We need 200 of these a year: an open chassis that carries the 450 V lamp supply of a laser welder and lifts out through a doorway 500 mm wide and 540 mm high. It stands on four rubber mounts, 20 mm high with M5 threads, at 446 x 236 mm on the cabinet floor. It carries 18 kg: a charger with a 120 x 232 mm foot, a trigger transformer (76 x 110), a simmer module (56 x 124), a bleed resistor (56 x 120), a heat sink (120 x 80), three 76 mm capacitors on M12 studs 16 mm long, and a 120 mm fan that must blow along its length, and it has to be earthed.

The middle of the floor sets the stiffness. A flat sheet between the mounts would sag about 5.5 mm there under 18 kg, and bounce under its modules whenever the welder is moved. The studs are less at risk. Through a 2 mm floor they hang 14 mm down, which leaves 6 mm above the cabinet floor, and they stand only 35 mm from the line of two mounts, where the flat sheet would drop about 1.4 mm. Folding both long sides up to 20 mm raises the section's stiffness more than forty times, and the sag along the folds falls to about 0.1 mm. Across the 268 mm between them the floor gives up to about 0.7 mm more, which does no harm.

The tray is 480 mm long and 272 mm wide over its folds, with two ends 260 mm wide and 200 mm high. One end has slots and screw holes for the fan; the other has two columns of outlet slots. The folds stop 6 mm short at the corners, so the bends do not run into each other.

Galvanised sheet needs no paint, which keeps the earth joint bare. It is too thin for good threads, so the modules' holes are sized for riveted M4 inserts and the earth screw's for an M5 one.

The part in CadQuery (millimetres):

```python
"""Lamp chassis."""

import cadquery as cq


def grid(dx, dy, x=0, y=0):
    """The corners of a dx by dy rectangle about (x, y)."""
    return [(x + i * dx / 2, y + j * dy / 2) for i in (-1, 1) for j in (-1, 1)]


def pair(dx, dy, x=0, y=0):
    """Two points, (dx, dy) apart, about (x, y)."""
    return [(x - dx / 2, y - dy / 2), (x + dx / 2, y + dy / 2)]


def spread(centres, points):
    """A hole pattern repeated about each centre."""
    return [(cx + x, cy + y) for cx, cy in centres for x, y in points]


CLEAR = {2.5: 2.9, 3: 3.4, 4: 4.5, 5: 5.5, 6: 6.6, 8: 9, 10: 11, 12: 13.5}  # ISO 273 medium
SHEET = 2
RIVET_BUSH = {3: (6, 8, 3.2), 4: (7, 9.5, 3.8), 5: (8.4, 11, 4.4)}  # serrated rivet bushes for thin sheet: hole, body, height
RIVET_HOLE = {d: size[0] for d, size in RIVET_BUSH.items()}
FAN_HOLES = grid(105, 105)
CHASSIS_SIZE = (480, 260, 200)
CHASSIS_HOLES = grid(446, 236)
CHASSIS_FLANGE, CHASSIS_RELIEF = 20, 3 * SHEET  # the long sides are folded up and carry the floor from mount to mount
CHASSIS_FAN_Z = 100
CHASSIS_EARTH = (145, -118)
CHARGER_AT, CHARGER_HOLES = (-120, 0), grid(100, 216)
SINK_AT = (10, -70)
SINK_HOLES = pair(60, 70)
TRIGGER_AT, TRIGGER_HOLES = (10, 60), grid(60, 96)
SIMMER_AT, SIMMER_HOLES = (100, 60), pair(0, 110)
BLEED_AT, BLEED_HOLES = (105, -66), pair(0, 108)
MODULE_HOLES = spread([CHARGER_AT], CHARGER_HOLES) + spread([TRIGGER_AT], TRIGGER_HOLES) + spread([SIMMER_AT], SIMMER_HOLES) + spread([BLEED_AT], BLEED_HOLES)
BANK = [(188, y) for y in (-78, 0, 78)]


def vent(x, y, rows, pitch=11):
    """The middles of a column of slots."""
    return [(x, y + (k - (rows - 1) / 2) * pitch) for k in range(rows)]


def folded(plane, side, top, length, thickness=SHEET):
    """A bent sheet with a floor below z = 0 and a wall up to top at each side."""
    inner, bend = side - thickness, side - 2 * thickness
    return (
        cq.Workplane(plane)
        .moveTo(-side, top)
        .lineTo(-side, thickness)
        .tangentArcPoint((-bend, -thickness), relative=False)
        .lineTo(bend, -thickness)
        .tangentArcPoint((side, thickness), relative=False)
        .lineTo(side, top)
        .lineTo(inner, top)
        .lineTo(inner, thickness)
        .tangentArcPoint((bend, 0), relative=False)
        .lineTo(-bend, 0)
        .tangentArcPoint((-inner, thickness), relative=False)
        .lineTo(-inner, top)
        .close()
        .extrude(length / 2, both=True)
    )


length, width, height = CHASSIS_SIZE
side, rim = width / 2 + CHASSIS_RELIEF, CHASSIS_FLANGE - SHEET
front = cq.Workplane("YZ", origin=(-length / 2, 0, CHASSIS_FAN_Z))
rear = cq.Workplane("YZ", origin=(length / 2, 0, CHASSIS_FAN_Z))
floor = cq.Workplane("XY")

chassis = folded("XZ", length / 2, height, width).union(
    folded("YZ", side, rim, length - 2 * CHASSIS_RELIEF)
)

# fan grille and outlet
chassis = (
    chassis.copyWorkplane(front)
    .pushPoints(vent(0, 0, 9))
    .slot2D(88, 6)
    .cutBlind(SHEET)
    .copyWorkplane(front)
    .pushPoints(FAN_HOLES)
    .circle(CLEAR[4] / 2)
    .cutBlind(SHEET)
    .copyWorkplane(rear)
    .pushPoints(vent(-55, 0, 12) + vent(55, 0, 12))
    .slot2D(88, 6)
    .cutBlind(-SHEET)
)

# floor holes
for points, d in (
    (spread([SINK_AT], SINK_HOLES), CLEAR[4]),
    (CHASSIS_HOLES, CLEAR[5]),
    (BANK, 13),
    (MODULE_HOLES, RIVET_HOLE[4]),
    ([CHASSIS_EARTH], RIVET_HOLE[5]),
):
    chassis = chassis.copyWorkplane(floor).pushPoints(points).circle(d / 2).cutBlind(-SHEET)

result = chassis
```
